A size 130 motor sits in a socket and needs a clip that keeps it there and keeps pulls on its two 1.2 mm leads away from the solder tags. The clip lands on two posts 12 mm either side of the motor's axis, drilled for 1.7 × 7 self-cutting screws; from that plane the socket, 17.6 mm across, reaches 9 mm, and the motor, with flats 7.5 mm from the axis toward the posts, ends at 23.2 mm in a boss 10 mm across and 2 mm high. The next motor's space begins at 27.5 mm. The leads run across one flat, the motor weighs 18 g, pupils knock it about indoors, and 12,000 clips are needed a year.

I make it a stirrup: two arms past the socket, a ring round the motor's tail and an ear on each post. Nylon PA6 is tough enough for arms of 7 × 1.1 mm, which may flex a little as the clip goes on.

The arms are 18.2 mm apart and clear the socket by about 0.3 mm a side. The ring is 1.6 mm thick with a 10.2 mm hole, so the clip ends at 24.8 mm, short of the next motor. Ears 2.2 mm thick leave 4.8 mm of each screw in its post.

The leads are bound to the outside of the arm with a 2.5 mm cable tie round it, and keep a little slack toward the tags. The tie is about 1.1 mm thick and passes between arm and flat, where 1.4 mm is free. It sits between the socket's mouth and the tags, which begin 19 mm from the posts' plane and would take up its room. Both arms are alike, so the clip fits either way round. I ask the wiring's designer to run the leads over the arm and to add one tie for each clip.

A rib inside the arm that pinches the leads on the flat by 0.15 mm is too weak to keep pulls off the tags. In moist nylon (1,200 MPa) an arm 23.2 mm long, fixed at both ends, takes 192 × 1,200 × 0.78 / 23.2³ = 14 N to bend by 1 mm, so 0.15 mm presses with about 2 N. With friction of 0.3 on two faces that holds about 1.3 N on both leads together, and a pupil's tug can be 10 N. The tie, drawn to 40 N, about half its strength, slopes down 1.2 mm in 2.3 mm on either side of the leads and presses them with 2 × 40 × 0.46 = 37 N. With the same friction that holds about 22 N.

The part in CadQuery (millimetres):

```python
"""Retainer. A stirrup round the motor's tail. Z = 0 is where its ears lie on the posts, and the motor's tail is toward -Z."""

import math
import cadquery as cq

DRAFT = 0.6  # degrees, on the arms
ROOT_R = 0.4
SOCKET_PLAY = 0.1
SEAT_H = 4.2
EAR_PITCH = 24
EAR_POST_H = 6
EAR_CLEAR = 1.9
MOTOR_L = 25
TAIL_D = 10
ARM_W, ARM_T, ARM_SPAN, BRIDGE_T, BRIDGE_D, BRIDGE_FLANK = 7, 1.1, 18.2, 1.6, 15, 58  # the leads' cable tie passes between arm and motor
EAR_T, EAR_R, EAR_FLANK = 2.2, 2.4, 65


def polar(radius, angle):
    return radius * math.cos(angle), radius * math.sin(angle)


depth = SEAT_H + MOTOR_L - EAR_POST_H
half = ARM_SPAN / 2 + ARM_T
stirrup = (
    cq.Workplane("XY")
    .rect(2 * half, ARM_W)
    .extrude(-depth - BRIDGE_T, taper=DRAFT)
    .faces("<Z")
    .edges("|Y")
    .fillet(ARM_T)
)

flank_x, flank_y = polar(EAR_R, math.radians(EAR_FLANK))
ears = (
    cq.Workplane("XY")
    .moveTo(half, -ARM_W / 2)
    .lineTo(EAR_PITCH / 2 + flank_x, -flank_y)
    .threePointArc((EAR_PITCH / 2 + EAR_R, 0), (EAR_PITCH / 2 + flank_x, flank_y))
    .lineTo(half, ARM_W / 2)
    .lineTo(-half, ARM_W / 2)
    .lineTo(-EAR_PITCH / 2 - flank_x, flank_y)
    .threePointArc((-EAR_PITCH / 2 - EAR_R, 0), (-EAR_PITCH / 2 - flank_x, -flank_y))
    .lineTo(-half, -ARM_W / 2)
    .close()
    .extrude(-EAR_T)
)
gap = cq.Workplane("XY").rect(ARM_SPAN, 2 * ARM_W).extrude(-depth, taper=DRAFT)
stirrup = (
    stirrup.union(ears)
    .cut(gap)
    .edges("|Y")
    .edges(cq.selectors.BoxSelector((-half, -1, -depth - 0.01), (half, 1, -depth + 0.01)))
    .fillet(ROOT_R)
)

# The ring round the motor's tail blends into the arms
bridge = cq.Workplane("XY", origin=(0, 0, -depth))
flank_x, flank_y = polar(BRIDGE_D / 2, math.radians(BRIDGE_FLANK))
side = [(flank_x, -flank_y), (ARM_SPAN / 2 - ROOT_R, ROOT_R - ARM_W / 2), (ARM_SPAN / 2 - ROOT_R, ARM_W / 2 - ROOT_R), (flank_x, flank_y)]
ring = (
    bridge.polyline(side + [(-x, -y) for x, y in side])
    .close()
    .extrude(-BRIDGE_T)
    .union(cq.Workplane("XY", origin=(0, 0, -depth)).circle(BRIDGE_D / 2).extrude(-BRIDGE_T))
)
tail_hole = cq.Workplane("XY", origin=(0, 0, -depth)).circle(TAIL_D / 2 + SOCKET_PLAY).extrude(-BRIDGE_T)
ear_holes = cq.Workplane("XY").rarray(EAR_PITCH, 1, 2, 1).circle(EAR_CLEAR / 2).extrude(-EAR_T)

result = stirrup.union(ring).cut(tail_hole).cut(ear_holes)
```
